The release cylinder of a milling spindle floats on three guide screws. Under air it recoils 0.8 mm, then must hook onto a collar on the shaft. This plate is the cylinder's front end. Distances run rearward from the fixed support face it rests on; angles run from one side (0°) over the top (90°).

- Cylinder neck: 95 mm flange with its front face at 13 mm, held by four M5 screws on an 85 mm circle at 40°, 90°, 250° and 300°.
- Guide screws: 6 mm shanks on the same circle at 110°, 230° and 350°.
- Shaft, turning at 30,000 rpm: a 52 mm nut up to 6 mm, then a 40 mm hub, then a 46 mm collar whose front face is at 13.8 mm.
- Hook load: 5.0 kN, 1 million times.
- Leads and an earth screw, up to 9 mm across, pass on the 85 mm circle at 141°, 180° and 199°.
- Surrounding bore: 98 mm.
- 600 a year.

The plate must reach in behind a spinning nut and still catch a collar only 46 mm across. So it is a ring with an inward lip at the rear.

A 56 mm pocket, 7.5 mm deep, clears the nut by 2 mm round it and 1.5 mm behind it. The lip takes the remaining 5.5 mm. Its 41 mm bore runs 0.5 mm clear of the hub and overlaps the collar by 2.5 mm.

The collar loads the lip about 6.3 mm inside its root. Bending there is 5,000 × 6.3 / (π × 56) / (5.5² / 6) = 36 MPa, which is low for 42CrMo4. The plate is turned from hollow bar, and nitrided because the same narrow ring is struck at every tool change.

The M5 threads go right through the 13 mm. The guide holes are 6.2 mm, so the plate slides on the 6 mm shanks. A flat 32 mm from the axis, at 170°, clears the outer lead hole by 0.7 mm.

CAD program (OpenSCAD, mm):

```openscad
// Catch plate.

$fn = 192;

M5 = 5;
EDGE = 0.3;
POWER = 170;
PLATE_AT = 378;
SUPPORT_CIRCLE = 85;
REAR_WIDTH = 14;
REAR_AT = 338;
REAR_SPACER_L = 8;
REAR_NUT_AT = REAR_AT + 2 * REAR_WIDTH + REAR_SPACER_L;
CATCH_AT = 384;
NECK_AT = 391;
CATCH_HUB_D = 40;
PLATE_D = 95;
GUIDE_D = 6;
CABLE_FLAT = 32;
PLATE_L = NECK_AT - PLATE_AT;
REAR_NUT_L = CATCH_AT - REAR_NUT_AT;
GUIDES = [for (k = [0:2]) POWER + 60 + 120 * k];
PLATE_SCREWS = [for (a = [-130, -80, 80, 130]) POWER + a];

NUT_BORE_D = 56;
NUT_BORE_L = REAR_NUT_AT + REAR_NUT_L + 1.5 - PLATE_AT;
HUB_BORE_D = CATCH_HUB_D + 1;
eps = 0.01;

// Revolved section with chamfered square edges.
module turned() {
    outer = PLATE_D / 2;
    nut = NUT_BORE_D / 2;
    hub = HUB_BORE_D / 2;
    rotate_extrude()
        polygon([
            [nut + EDGE, 0],
            [outer - EDGE, 0],
            [outer, EDGE],
            [outer, PLATE_L - EDGE],
            [outer - EDGE, PLATE_L],
            [hub + EDGE, PLATE_L],
            [hub, PLATE_L - EDGE],
            [hub, NUT_BORE_L + EDGE],
            [hub + EDGE, NUT_BORE_L],
            [nut, NUT_BORE_L],
            [nut, EDGE]
        ]);
}

module drilled(circle_d, angles, d) {
    for (angle = angles)
        rotate([0, 0, angle])
            translate([circle_d / 2, 0, -1])
                cylinder(d = d, h = PLATE_L + 2);
}

module milled(reach, angle) {
    rotate([0, 0, angle])
        translate([reach, -1.5 * reach, -eps])
            cube([reach, 3 * reach, PLATE_L + 2 * eps]);
}

difference() {
    turned();
    // guide holes
    drilled(SUPPORT_CIRCLE, GUIDES, GUIDE_D + 0.2);
    // screw threads
    drilled(SUPPORT_CIRCLE, PLATE_SCREWS, M5);
    milled(CABLE_FLAT, POWER);
}
```
